In a 6 V servo a circuit board is soldered straight to the back of a small steel-cased motor, and something must keep its copper from touching the case. Taking the centre of the motor's rear face as datum, the face is 10 mm in diameter with two flats 8 mm apart; a round boss of 3 mm stands in the middle, and two terminals, 1 × 0.2 mm in section, stand 3.6 mm either side of it on the line parallel to the flats. The board is held 0.25 mm from the face by feet that leave 8.46 mm between them across the flats. Soldering heat arrives briefly through the terminals. 200,000 a year are needed.

The gap is flat and 0.25 mm deep, so a film of that thickness fills it and cannot slip out once the board is on. PET insulates far beyond 6 V and is blanked from the roll by a hardened compound punch and die, with outline and holes in one stroke. A steel-rule die would be cheaper, but it holds only about ±0.2 mm, and the film has just 0.05 mm of room round the boss and 0.08 mm a side between the feet. At 200,000 a year the harder tool pays.

The outline follows the motor's face but is larger: 10.2 mm in diameter and 8.3 mm over the flats. It covers the case's edge all round and still passes between the feet.

A 3.1 mm hole clears the boss. The terminals pass through round 1.2 mm holes at 7.2 mm pitch. Round holes are easier on the die than narrow slots, and they keep the film's edge a little away from the hot terminal. The three holes also locate the film, so it needs no adhesive.

The part in CadQuery (millimetres):

```python
"""Insulator. Film between the motor's can and the board's copper."""

import cadquery as cq

TERMINAL_PITCH = 7.2
BOARD_HOLE_D = 3.1
TERMINAL_HOLE_D = 1.2
INSULATOR_D, INSULATOR_FLATS, INSULATOR_T = 10.2, 8.3, 0.25


def flatted_disc(diameter, flats, thickness):
    """A disc with two flats that face along Y."""
    slab = cq.Workplane("XY").rect(2 * diameter, flats).extrude(thickness)
    return cq.Workplane("XY").circle(diameter / 2).extrude(thickness).intersect(slab)


film = (
    flatted_disc(INSULATOR_D, INSULATOR_FLATS, INSULATOR_T)
    .cut(cq.Workplane("XY").circle(BOARD_HOLE_D / 2).extrude(INSULATOR_T))
    .cut(
        cq.Workplane("XY")
        .pushPoints([(-TERMINAL_PITCH / 2, 0), (TERMINAL_PITCH / 2, 0)])
        .circle(TERMINAL_HOLE_D / 2)
        .extrude(INSULATOR_T)
    )
)

result = film
```
